Each bucket of an ultracentrifuge rotor swings on one of these bars, hooked in and out by hand, and 1,200 a year are wanted. From the bar's middle, the rotor's grooves begin 11.1 mm to either side and end at 15 mm. Their cradles have a radius of 2.05 mm, and the grooves' end corners are rounded by 1.5 mm. A hanger with a 5.5 mm eye, 7.8 mm long, sits at the middle and is kept there by a 1.5 mm pin across the bar. The bar runs 26.5 mm from the rotor's axis at 50,000 rpm, where the hanger pulls outward on it with 1.3 kN, on top of the bar's own weight.

Bending at the middle settles the shape. A plain 4 mm rod that fits the cradles would see about 1,500 MPa there. I make the bar 5.48 mm thick for 6 mm inside the eye and taper it to 4 mm journals, each 4.5 mm long.

In titanium grade 5 it weighs 2.2 g, which adds 1.6 kN to the hanger's 1.3. Each cradle then takes about 1.45 kN. The moment at the middle is about 11.5 N m on a modulus of 16.2 mm³, or 710 MPa against a yield of 880. Steel would be three quarters heavier, and the bar's own weight is already more than half the load.

The pin's hole, 1.6 mm, lies across the pull, on the neutral axis, where it costs little strength. The bar is 29.5 mm long, which leaves 0.25 mm at each end, and its 1.5 mm end rounds match the grooves. It is turned from both ends, then ground and polished so that it slides easily over the hooks.

CAD program (build123d, mm):

```python
"""Cross bar."""

from build123d import *

HOOK_ROUND = 1.5
EYE_D = 5.5
PLAY = 0.1
PIN_D = 1.5
BAR_D, BAR_L, BELLY_L, JOURNAL_D, JOURNAL_L = EYE_D - 0.02, 29.5, 6, 4, 4.5  # the bar is thickest inside the eye
JOURNAL_R = JOURNAL_D / 2
BAR_HALF = [(BAR_D / 2, BELLY_L / 2), (JOURNAL_R, BAR_L / 2 - JOURNAL_L), (JOURNAL_R, BAR_L / 2, HOOK_ROUND), (0, BAR_L / 2)]


def outline(corners):
    with BuildSketch() as sketch:
        with BuildLine():
            Polyline(*[c[:2] for c in corners], close=True)
        make_face()
        for x, y, radius in (c for c in corners if len(c) == 3):
            fillet(sketch.vertices().sort_by_distance((x, y))[0], radius)
    return sketch.sketch


with BuildPart() as bar:
    with BuildSketch(Plane.XZ):
        add(outline([(0, 0), (BAR_D / 2, 0)] + BAR_HALF))
        mirror(about=Plane.XZ)
    revolve(axis=Axis.Z)
    with Locations(Plane.YZ):
        Hole((PIN_D + PLAY) / 2)

result = bar.part
```
